- Keeps polymer at 50 bar from escaping upward past a moving pump piston.
- Piston: ground ceramic, 6 mm in diameter, stroke 8 mm.
- Datum: floor of the seal's bore, on the piston's axis. The bore is 12 mm in diameter; its floor has a 7 mm hole for the piston.
- Height available: 0 to 4 mm. A rigid ring, 7 mm inside and 11.9 mm outside, lies on top and takes the thrust.
- A fluororubber O-ring, 9.5 mm inside with 1.5 mm cord, goes round the seal. It closes the gap to the bore and presses the seal inward; its cord should be squeezed 10 to 25%.
- The polymer is a solution in water. The room is at 18 to 30 °C.
- 500 are needed a year.

Two jobs are split here. The O-ring stands still and supplies the squeeze; the polyethylene rubs on the piston. UHMW-PE slides with little friction, wears slowly and is unharmed by water.

The seal is turned, and its bore reamed to 5.97 mm, so it already grips the 6 mm piston lightly. The outside is 11.9 mm, an easy fit in the bore.

The groove is 2 mm wide with a 9.6 mm root. That leaves (12 − 9.6)/2 = 1.2 mm for the 1.5 mm cord, a squeeze of 20%. The cord's section is 1.77 mm² in a space of 2.4 mm², so the rubber has room to spread. Under the groove 1.8 mm of wall remains, which passes the squeeze on to the piston.

Pressure lifts the seal with 5 x 84.8 mm² = 424 N. On the ring's 72.7 mm² that is 5.8 MPa, which the polyethylene bears.

The part in CadQuery (millimetres):

```python
"""Piston seal. The origin is on its axis at mid-height, 2 mm above the floor of its bore."""

import cadquery as cq

TIGHT = {3: 2.98, 5: 4.97, 6: 5.97}  # reamed bores that grip a ground pin
PISTON = 6
SEAL_BORE = 12

bore = SEAL_BORE

d, root = bore - 0.1, bore - 2.4
groove = cq.Workplane("XY").circle(d / 2 + 1).circle(root / 2).extrude(1, both=True)

result = (
    cq.Workplane("XY")
    .circle(d / 2)
    .circle(TIGHT[PISTON] / 2)
    .extrude(2, both=True)
    .cut(groove)
)
```
